Under a skate's revolving load disc, a centre pin passes the towing force into the deck. This part holds the pin's bush in the deck.

- Bush: outside Ø50.08, pressed in over a length of 20 mm, with a Ø58 flange that lies on top.
- Deck: steel, 12 mm thick. Its round hole will be cut to suit this part. The part's top must be level with the deck's top.
- Side load from the pin: up to 35 kN, any direction.
- A Ø55 plate turns with the pin, 0.5 mm below the bush's lower end, and must catch on this part if the disc is lifted.
- The ring bearing around it leaves Ø216 free on top of the deck.
- Greased, indoors. 300 a year.

The deck is 12 mm thick and the bush needs 20, so a separate ring has to give the extra length. I turn it from S355, which welds to the deck without trouble.

It is 20 mm high with a Ø50 bore, so the bush grips by 0.08 mm over its full length. Pressure in the bore is 35 kN / (50 × 20) = 35 MPa. The lower face ends level with the bush, and the turning plate below overlaps its flat steel by 2 mm all round.

The outside is Ø80. That leaves a 15 mm wall and a weld 251 mm long; with a 3 mm throat, 35 kN gives 46 MPa on average. A 3 mm chamfer around the top outer edge makes room for that weld below the deck surface. The other edges have 0.5 mm chamfers, which lead the bush in and the ring into its hole.

The part in CadQuery (millimetres):

```python
"""Bearing cup."""

import cadquery as cq

LEAD_IN, WELD_CHAMFER = 0.5, 3
CUP_D = 80
CUP_H = 20
BUSH_D = 50

result = (
    cq.Workplane("XY")
    .circle(CUP_D / 2)
    .circle(BUSH_D / 2)
    .extrude(CUP_H)
    .faces(">Z")
    .edges(cq.selectors.RadiusNthSelector(-1))
    .chamfer(WELD_CHAMFER)
    .edges("%CIRCLE and (<Z or >Z)")
    .edges(
        cq.selectors.RadiusNthSelector(0)
        + (cq.selectors.RadiusNthSelector(-1))
    )
    .chamfer(LEAD_IN)
)
```
